At the top of a rover's mast, a small actuator turns the camera head. It needs a housing that also joins it to the mast's tube.

Everything lies on one upright axis; heights are from the underside of the turning neck.
- The neck is 38 mm across and must turn freely just above the housing.
- Actuator: 28 mm in diameter, from 0.5 to 64.5 mm down, with a flat 13.2 mm from its axis. In that flat, 20 mm down, is a hole for a 2.5 mm dog point. It goes in from above.
- Its plug, 8 mm thick, stands out of its lower end on a flat cable 7 mm wide that comes up the tube.
- Mast tube: 32 mm outside, 2 mm wall, ending 68.5 mm down.
- Torque: 6 N m at most, and the tube must not turn or pull out.

Two are made a year, for outdoor use.

Two bores on one axis, one for the actuator and one for the tube, make this a turned part. I take 6061-T6 and make the outside 38 mm, flush with the neck. The top face stops 0.5 mm short of the neck.

From above, a 28.1 mm bore takes the actuator. From below, a 32.2 mm socket, 15.5 mm deep, takes the tube with room for adhesive. Between them stays a ledge, 4 mm thick with a 24 mm hole. The actuator stands on it, the tube stops against it, and plug and cable pass through.

A tapped M4 hole, 20 mm down, takes a dog-point screw. At 13.2 mm from the axis the dog holds 6 / 0.0132 = 455 N, about 93 MPa of shear over 2.5 mm. The wall there is nearly 5 mm, enough for the thread. A 5 mm cross hole, 7.5 mm below the ledge's lower face, takes a spring pin through the tube, so the bond is not alone against twist and pull.

The part in CadQuery (millimetres):

```python
"""Pan sleeve."""

import cadquery as cq

BOND = 0.2  # a bonded tube or spigot is this much under its socket
LEAD = 0.5  # lead-in chamfer
SEAM = 0.5
TUBE_D = 32
TUBE_PIN = 5
TUBE_PIN_IN = 7.5
SMALL_D = 28
SMALL_L = 64
SLEEVE_BORE = 24
PAN_L = 84
PAN_D = 38

SMALL_TAIL = -SEAM - SMALL_L
PAN_TUBE_END = SMALL_TAIL - 4
SMALL_CLAMP = -20


def turned_seat(r):
    """The bore and set screw for a small actuator."""
    bore = cq.Workplane("XY").circle((SMALL_D + 0.1) / 2).extrude(SMALL_TAIL)
    screw = cq.Workplane("YZ").center(0, SMALL_CLAMP).circle(4 / 2).extrude(r + 1)
    return bore.union(screw)


def make_pan_sleeve():
    r, socket = PAN_D / 2, (TUBE_D + BOND) / 2
    pin = (
        cq.Workplane("XZ")
        .center(0, PAN_TUBE_END - TUBE_PIN_IN)
        .circle(TUBE_PIN / 2)
        .extrude(r, both=True)
    )
    return (
        cq.Workplane("XZ")
        .polyline([
            (socket + LEAD, -PAN_L),
            (r, -PAN_L),
            (r, -2 * SEAM),
            (r - SEAM, -SEAM),
            (SLEEVE_BORE / 2, -SEAM),
            (SLEEVE_BORE / 2, PAN_TUBE_END),
            (socket, PAN_TUBE_END),
            (socket, LEAD - PAN_L),
        ])
        .close()
        .revolve(360, (0, 0), (0, 1))
        .cut(turned_seat(r))
        .cut(pin)
    )


result = make_pan_sleeve()
```
